Design the lid over the battery bay in each hull of a catamaran, port and starboard. Datum: boat centreline and the lid's front edge; x outboard, y aft, in mm.
- The hull's outer edge runs through (393, 0), (420, 144) and (429, 278), and the lid should follow it.
- Inboard it meets the edge of an electronics floor at (188, 0), (200, 118) and (182, 278), with a 20 mm radius at the middle point.
- The next deck begins at y 299.
- M4 threads wait at (277, 18), (379, 18), (328, 144), (252, 263) and (404, 263).
- It presses on a soft seal ring, about 112 x 195 mm and centred on (328, 140.5), which pushes back with some 58 N.
- The top is in full sun all year, and wet.
- Twenty a year in all; keep the number of different parts down.

Sun and water every day call for a weatherproof plastic, so the lid is 4 mm ASA sheet, white on both faces. A router cuts the outline and holes without tooling.

One part serves both hulls. The two lids are mirror images, and a flat plate becomes its own mirror image when turned over. That only works if neither face has features, so the five 4.5 mm holes are plain and the screws have raised heads. Countersinks would have made two different parts.

The outer edge is a single arc through the hull's three points. The inner edge follows the floor at 0.6 mm, so the two sheets never bind.

Five screws are few for a seal about 580 mm long. The sheet will bow a little between them, so it depends on the seal being soft; the fit has to be leak-tested. The middle hole opens into the battery bay inside the seal ring, and under a bare head rain would creep down the 0.25 mm gap round the screw. So this screw gets a bonded M4 sealing washer, 9 mm across, which covers 2.25 mm of sheet all round the hole. It is a bought part and sits on the plain face, so the lid can still be turned over. The other four screws stand outside the ring and need none.

The part in OpenSCAD (millimetres):

```openscad
// Foredeck. The lid of the port battery bay; turned over, it is the starboard one.
//
// x is from the boat's centreline; the lid's front edge is at y = -258 and its top face at z = 0.

$fn = 96;
eps = 0.01;

CLEAR = 4.5;
DECK_T = 4;
HULL_X = 328;
BOW_Y = -258;
WIDEST_Y = 30;
HULL_HALF = 101;
FORE_R = 1170;
BAR_Y = -114;
FRONT_DECK_SCREWS = [[-51, -240], [51, -240]];
REAR_DECK_SCREWS = [[-76, 5], [76, 5]];
FOREDECK_END = 20;
DECK_CORNER = 3;
// the electronics floor's edge, and the lid's gap to it
FLOOR_EDGE = [[188, BOW_Y], [200, -140], [182, FOREDECK_END]];
FLOOR_KINK_R = 20;
LID_GAP = 0.6;
ARC_STEPS = 96;

// Half the hull's width, forward of the widest place.
function half_beam(y) = HULL_HALF - FORE_R + sqrt(pow(FORE_R, 2) - pow(y - WIDEST_Y, 2));

// Places given from the port hull's centreline.
DECK_SCREWS = concat(FRONT_DECK_SCREWS, REAR_DECK_SCREWS);
CENTRE_SCREWS = [[0, BAR_Y]];  // inside the seal ring: a bonded sealing washer goes under the head

module holes(places, d, z0, z1) {
    for (p = places)
        translate([p[0], p[1], min(z0, z1) - eps])
            cylinder(d = d, h = abs(z1 - z0) + 2 * eps);
}

// The port half of an outline with straight ends and arched sides.
module barrel() {
    side = [for (i = [0 : ARC_STEPS])
        let (y = BOW_Y + (FOREDECK_END - BOW_Y) * i / ARC_STEPS)
        [HULL_X + half_beam(y), y]];
    offset(r = DECK_CORNER) offset(delta = -DECK_CORNER)
        polygon(concat([[0, FOREDECK_END], [0, BOW_Y]], side));
}

// The floor's port edge, run on past both ends of the deck so that only the kink is rounded there.
module floor_outline(grow = 0) {
    port = [for (p = FLOOR_EDGE) [p[0] + grow, p[1]]];
    front = port[0] + (port[0] - port[1]) / 2;
    rear = port[2] + (port[2] - port[1]) / 2;
    offset(r = FLOOR_KINK_R) offset(delta = -FLOOR_KINK_R)
        polygon([[-1, front[1]], front, port[1], rear, [-1, rear[1]]]);
}

difference() {
    translate([0, 0, -DECK_T])
        linear_extrude(DECK_T)
            difference() {
                barrel();
                floor_outline(LID_GAP);
            }
    translate([HULL_X, 0, 0])
        holes(concat(DECK_SCREWS, CENTRE_SCREWS), CLEAR, 0, -DECK_T);
}
```
